A motor's resolver, 36.8 mm across and 16 long, has to sit true to the shaft behind the rear cover, from 7 to 23 mm behind the cover's rear face. The cover offers the end of its 35 mm bearing bore, three M3 holes on a 57 circle at 50, 170 and 290 degrees, and a 2.5 mm dowel at radius 28.5, 0 degrees; a 16 mm grommet stands at radius 38, 150 degrees. Inside the bore, 2 mm deep, a wave spring of 34.6 by 29 presses back with 260 N. The resolver is turned 3 degrees either way to find its null, then held by its clamp groove, 2 wide with a 34.3 mm floor, centred at 10.4; its leads leave at 15 mm and 260 degrees, in a sleeve 4.8 mm across. The place is dry, and 2,000 are needed a year.

Concentricity decides this piece, so it is turned from 6061 bar. A pilot of 34.96 mm enters the bearing's own bore and centres the resolver's seat of 36.84. The pilot's end, open to 28.5 mm, is also the wave spring's seat.

The boss is 50 mm across. That leaves a 6.6 mm wall, enough thread for three M2.5 set screws at 120 degrees. Their dog points reach the floor of the clamp groove and lock the resolver at any angle.

A slot 7.5 mm wide runs in from the rear edge at 260 degrees. The leads slide in from behind, and have room to turn with the resolver. The 5 mm flange has the screw holes, the dowel's hole and a round relief that clears the grommet.

The model, in FreeCAD:

```python
"""Resolver housing. Seat of the resolver, and cap of the rear bearing, whose bore centres it.

z runs along the shaft. The cover's rear face is at z = -126, and what lies behind it is further toward -z.
Angles run anticlockwise as seen from the cover.
"""

import math
import FreeCAD as App
import Part
from FreeCAD import Vector

DOWEL_D = 2.5
DOWEL_PLAY = 0.1
LEAD_IN = 0.5
COVER_Z = -126
REAR_D = 35
EXIT_R = 38
EXIT_ANGLE = 150
TURRET_D, TURRET_Z = 50, -149.5
TURRET_FLANGE_D, TURRET_FLANGE_T, TURRET_PILOT_L, TURRET_BORE = 64, 5, 2, 28.5
TURRET_PCD, TURRET_ANGLE, TURRET_RELIEF_R = 57, 50, 9.5  # three screws
SLOT_ANGLE, SLOT_W, SLOT_Z = 260, 7.5, -136  # open to the rear: the leads slide in, and the resolver turns 3 degrees each way
SET_ANGLE = 80
SET_D = 2.5
SET_L = 8
RESOLVER_D = 36.8
RESOLVER_Z = -133
RESOLVER_GROOVE_W = 2
RESOLVER_LAND = 2.4
SLIP = 0.04
SLOT_FLOOR_R = RESOLVER_D / 2 - 1
WAVE_Z = COVER_Z + TURRET_PILOT_L
SET_Z = RESOLVER_Z - RESOLVER_LAND - RESOLVER_GROOVE_W / 2


def polar(r, angle, z=0.0):
    return Vector(r * math.cos(math.radians(angle)), r * math.sin(math.radians(angle)), z)


def circle_of(d, count, first=0):
    """Evenly spaced (x, y) on a circle."""
    return [tuple(polar(d / 2, first + 360 * k / count))[:2] for k in range(count)]


TURRET_SCREWS = circle_of(TURRET_PCD, 3, TURRET_ANGLE)
EXIT_AT = tuple(polar(EXIT_R, EXIT_ANGLE))[:2]
TURRET_DOWEL = (TURRET_PCD / 2, 0)
SET_ANGLES = [(SET_ANGLE + 120 * k) % 360 for k in range(3)]


def section(corners):
    """Half the section of a round piece, from corners (diameter, z)."""
    points = [Vector(d / 2, 0, z) for d, z in corners]
    return Part.Face(Part.makePolygon(points + points[:1]))


back, pilot, seat = COVER_Z - TURRET_FLANGE_T, REAR_D - SLIP, RESOLVER_D + SLIP
turret = section([(TURRET_BORE, WAVE_Z), (pilot - 0.6, WAVE_Z), (pilot, WAVE_Z - 0.3), (pilot, COVER_Z), (TURRET_FLANGE_D, COVER_Z),
                  (TURRET_FLANGE_D, back + 0.3), (TURRET_FLANGE_D - 0.6, back), (TURRET_D, back), (TURRET_D, TURRET_Z + LEAD_IN), (TURRET_D - 1, TURRET_Z),
                  (seat + 1, TURRET_Z), (seat, TURRET_Z + LEAD_IN), (seat, RESOLVER_Z), (TURRET_BORE, RESOLVER_Z)]).revolve(Vector(0, 0, 0), Vector(0, 0, 1), 360)

cuts = [Part.makeCylinder(1.7, TURRET_FLANGE_T, Vector(x, y, back)) for x, y in TURRET_SCREWS]
cuts.append(Part.makeCylinder((DOWEL_D + DOWEL_PLAY) / 2, TURRET_FLANGE_T, Vector(*TURRET_DOWEL, back)))
cuts.append(Part.makeCylinder(TURRET_RELIEF_R, TURRET_FLANGE_T, Vector(*EXIT_AT, back)))  # clears the grommet

half, low, high = SLOT_W / 2, TURRET_Z - 1, SLOT_Z - SLOT_W / 2
a, b = Vector(SLOT_FLOOR_R, -half, low), Vector(SLOT_FLOOR_R, -half, high)
c, d = Vector(SLOT_FLOOR_R, half, high), Vector(SLOT_FLOOR_R, half, low)
slot = Part.Face(Part.Wire([
    Part.LineSegment(a, b).toShape(),
    Part.Arc(b, Vector(SLOT_FLOOR_R, 0, SLOT_Z), c).toShape(),
    Part.LineSegment(c, d).toShape(),
    Part.LineSegment(d, a).toShape(),
])).extrude(Vector(TURRET_D / 2 - SLOT_FLOOR_R, 0, 0))
cuts.append(slot.rotated(Vector(0, 0, 0), Vector(0, 0, 1), SLOT_ANGLE))

for angle in SET_ANGLES:
    cuts.append(Part.makeCylinder(SET_D / 2, SET_L + 1, polar(RESOLVER_D / 2 - 1, angle, SET_Z), polar(1, angle)))

result = turret.cut(cuts)
Part.show(result)
```
